When the motor is off, a loaded lifting screw tries to run back with 1.0 N m. A spring on its drum must hold it, yet add no more than 0.6 N m when lifting.

- Drum: hardened steel, 30 mm round and 8.5 mm long, greased, friction 0.08 to 0.1. Datum: the end away from the gear wheel.
- Lowering turns the drum anticlockwise, seen from the wheel's side, at 100 rpm. The motor then drives through the held brake.
- Anchor: a fixed ring, 40 mm inside, with a notch 2.2 mm wide whose floor is level with the datum. The wall behind the notch is at radius 22 mm.
- The wheel closes the drum's far end.
- Needed: 30,000 a year.

A wrap spring grips in one direction and lets go in the other, which is what lifting and lowering ask. The coils are right-handed and start at the anchored leg, so lowering pulls them tight.

The wire is 2 mm spring steel, in 2.5 coils. It is wound to a mean diameter of 30 mm and sits at 32, which presses it on with EI(1/15 - 1/16) = 0.65 N m of bending. Over 15.7 radians at a friction of 0.08 it holds 0.65 x (e^1.26 - 1) = 1.6 N m. Lifting costs about 0.5 N m. This bending alone puts about 830 MPa in the wire.

A pitch of 2.4 mm leaves 0.4 mm between coils, and the whole spring takes 8 mm of the drum's 8.5. The leg turns outward round a 4 mm bend and ends at radius 21.7 mm, inside the notch and just short of the wall.

CAD program (CadQuery, mm):

```python
"""Brake spring, as it sits on the drum. Right-hand coils that rise from +x, and a radial leg.

z = 0 is the middle of the leg's wire, 1.1 mm from the datum; +z points to the gear wheel.
"""

import math
import cadquery as cq

DRUM_D = 30
BRAKE_WIRE = 2
BRAKE_COILS = 2.5
BRAKE_PITCH = 2.4
BRAKE_KNEE = 4
BRAKE_LEG_END = 21.7


def tan(degrees):
    return math.tan(math.radians(degrees))


def polar(radius, degrees):
    return radius * math.cos(math.radians(degrees)), radius * math.sin(math.radians(degrees))


BRAKE_R = (DRUM_D + BRAKE_WIRE) / 2
BRAKE_BEND = math.degrees(math.acos(BRAKE_KNEE / (BRAKE_R + BRAKE_KNEE)))  # between leg and coils
BRAKE_LEG_ROOT = BRAKE_KNEE * tan(BRAKE_BEND)

helix = cq.Workplane(obj=cq.Wire.makeHelix(BRAKE_PITCH, BRAKE_PITCH / 2, BRAKE_R))
half_coil = cq.Workplane("XZ").center(BRAKE_R, 0).circle(BRAKE_WIRE / 2).sweep(helix, isFrenet=True)

knee_x, knee_y = polar(BRAKE_KNEE, 180 + BRAKE_BEND / 2)
leg = (
    cq.Workplane("XY")
    .moveTo(BRAKE_R, 0)
    .threePointArc((BRAKE_R + BRAKE_KNEE + knee_x, knee_y), polar(BRAKE_LEG_ROOT, BRAKE_BEND - 90))
    .lineTo(*polar(BRAKE_LEG_END, BRAKE_BEND - 90))
    .wire()
)
spring = cq.Workplane("XZ").center(BRAKE_R, 0).circle(BRAKE_WIRE / 2).sweep(leg)
for k in range(round(2 * BRAKE_COILS)):
    spring = spring.union(
        half_coil.rotate((0, 0, 0), (0, 0, 1), 180 * k).translate((0, 0, k * BRAKE_PITCH / 2))
    )

result = spring
```
